- Fixes a camera mast's socket to the side of a robot's forearm, so that the mast can be taken off as a unit.
- Datum: the mast's axis; z up along it.
- Forearm: flat titanium sheet, 3 thick, its outer face 33.5 from the axis. It is flat from z = -48 to 90, and ends at a bend 44 from the axis toward the wrist. Both its sides can be reached.
- The socket is a titanium tube, 50 in diameter. Two titanium brackets, 6 thick, come from it to the foot at z = -40 to -34 and 78 to 84. Each is 76 wide where it arrives.
- Load: a branch pushing with 100 N on the camera, at z = 363.
- Outdoors; 40 a year.

The push makes 100 × 0.363 = 36 N m at the forearm. Four M6 screws in two rows 82 apart take it with about 36 / 0.082 / 2 = 220 N each, which is little. The thin forearm sheet is the weak partner, so the foot spreads the load and doubles it to 6 mm under the screws.

The foot is a plain plate, 84 × 128 × 3, laser-cut from titanium grade 2 so that the brackets can be welded to it. It is 4 mm wider than the brackets on each side, which leaves room for the weld, and its far edge stays just short of the forearm's bend.

The screws stand 33 mm either side of the mast's axis. The socket is only 25 in radius, so a driver goes straight in beside it. They lie between the two brackets, at z = -20 and 62, and lock nuts sit inside the forearm.

CAD program (CadQuery, mm):

```python
"""Mast foot. Here y = 0 is the forearm's outer face; the mast's axis stands at x = 0, y = -33.5."""

import cadquery as cq

SIDES = (-1, 1)  # right, left; rear, front
CLEAR = {3: 3.4, 4: 4.5, 5: 5.5, 6: 6.6, 8: 9, 10: 11}  # ISO 273 medium
FORE_T = 3
MAST_FOOT = (84, -44, 84)
MAST_FOOT_SCREWS = [(s * 33, z) for s in SIDES for z in (-20, 62)]

width, low, high = MAST_FOOT
holes = cq.Workplane("XZ").pushPoints(MAST_FOOT_SCREWS).circle(CLEAR[6] / 2).extrude(FORE_T)
result = (
    cq.Workplane("XZ")
    .center(0, (low + high) / 2)
    .rect(width, high - low)
    .extrude(FORE_T)
    .edges("|Y")
    .fillet(4)
    .cut(holes)
)
```
